Grip for the foot of a 3.3 kg walking robot on dry indoor floors, often with all its weight on one foot. The pad lies in a recess 0.5 mm deep under a hard plastic sole. Measured from below the ankle, x sideways and y backward, the recess has its corners at x = ±20, y = -86; x = ±32, y = -55; x = ±32, y = 38; and x = ±25, y = 46, all with 4 mm radii.

Screws must stay reachable through 4.8 mm holes at x = ±21.5, y = -30 and 26, and a charging plug through an opening 26 mm wide from y = -70 to -46, with 5 mm corner radii. Forty are needed a year, and one shape should suit both feet.

Hard plastic slides on a smooth floor, so only rubber should touch it. Sheet 1 mm thick in a 0.5 mm recess stands 0.5 mm proud all round, and it is thin enough not to let the robot rock.

The pad is laser-cut, which needs no die for 40 pieces a year, and glued in. The rim of the recess keeps its edge from peeling. The outline is 0.4 mm smaller than the recess, so it drops in without buckling. The screw holes are 5.8 mm and the plug's opening is 0.5 mm larger all round, so a pad glued slightly off still leaves screws and plug free. It is symmetric about its long axis and fits either foot.

CAD program (FreeCAD, mm):

```python
"""Sole pad."""

import math
import FreeCAD as App
import Part
from FreeCAD import Vector

TAPPING_HEAD = 4.8
PAD_T = 1
SOLE_PLAN = [(22, -88), (34, -57), (34, 40), (27, 48)]
FOOT_SCREWS = [(21.5, -30), (21.5, 26)]
PLUG_WINDOW = (13, -70, -46)  # half width, front and rear of the opening under the toes, through which the pack is unplugged


def flipped(points):
    return [(-p[0], *p[1:]) for p in points]


def whole(half):
    """A symmetric outline from its right half."""
    return [*half, *flipped(half)[::-1]]


def pairs(points):
    return [*points, *flipped(points)]


def rectangle(u0, u1, v0, v1, r):
    return [(u0, v0, r), (u1, v0, r), (u1, v1, r), (u0, v1, r)]


def outline(points):
    """A face of lines and tangent arcs, through rounded corners."""
    arcs = []
    for before, p, after in zip([points[-1], *points], points, [*points[1:], points[0]]):
        corner, r = Vector(p[0], p[1], 0), p[2]
        a, b = ((Vector(q[0], q[1], 0) - corner).normalize() for q in (before, after))
        half_angle = a.getAngle(b) / 2
        setback = r / math.tan(half_angle)
        middle = corner + (a + b).normalize() * (r / math.sin(half_angle) - r)
        arcs.append((corner + a * setback, middle, corner + b * setback))
    edges = []
    for arc, following in zip(arcs, [*arcs[1:], arcs[0]]):
        edges.append(Part.Arc(*arc).toShape())
        edges.append(Part.LineSegment(arc[2], following[0]).toShape())
    return Part.Face(Part.Wire(edges))


def pad(lo, hi, points):
    """Extrudes an outline from lo to hi along z."""
    solid = outline(points).extrude(Vector(0, 0, hi - lo))
    return solid.translated(Vector(0, 0, lo))


def pad_outline(inset):
    return whole([(x - inset, y - math.copysign(inset, y), 4) for x, y in SOLE_PLAN])


def plug_window(more=0):
    half, front, rear = PLUG_WINDOW
    return rectangle(-half - more, half + more, front - more, rear + more, 5 + more)


rubber = pad(0, PAD_T, pad_outline(2.4))
for x, y in pairs(FOOT_SCREWS):
    rubber = rubber.cut(Part.makeCylinder((TAPPING_HEAD + 1) / 2, PAD_T + 2, Vector(x, y, -1)))
rubber = rubber.cut(pad(-1, PAD_T + 1, plug_window(0.5)))

result = rubber
Part.show(result)
```
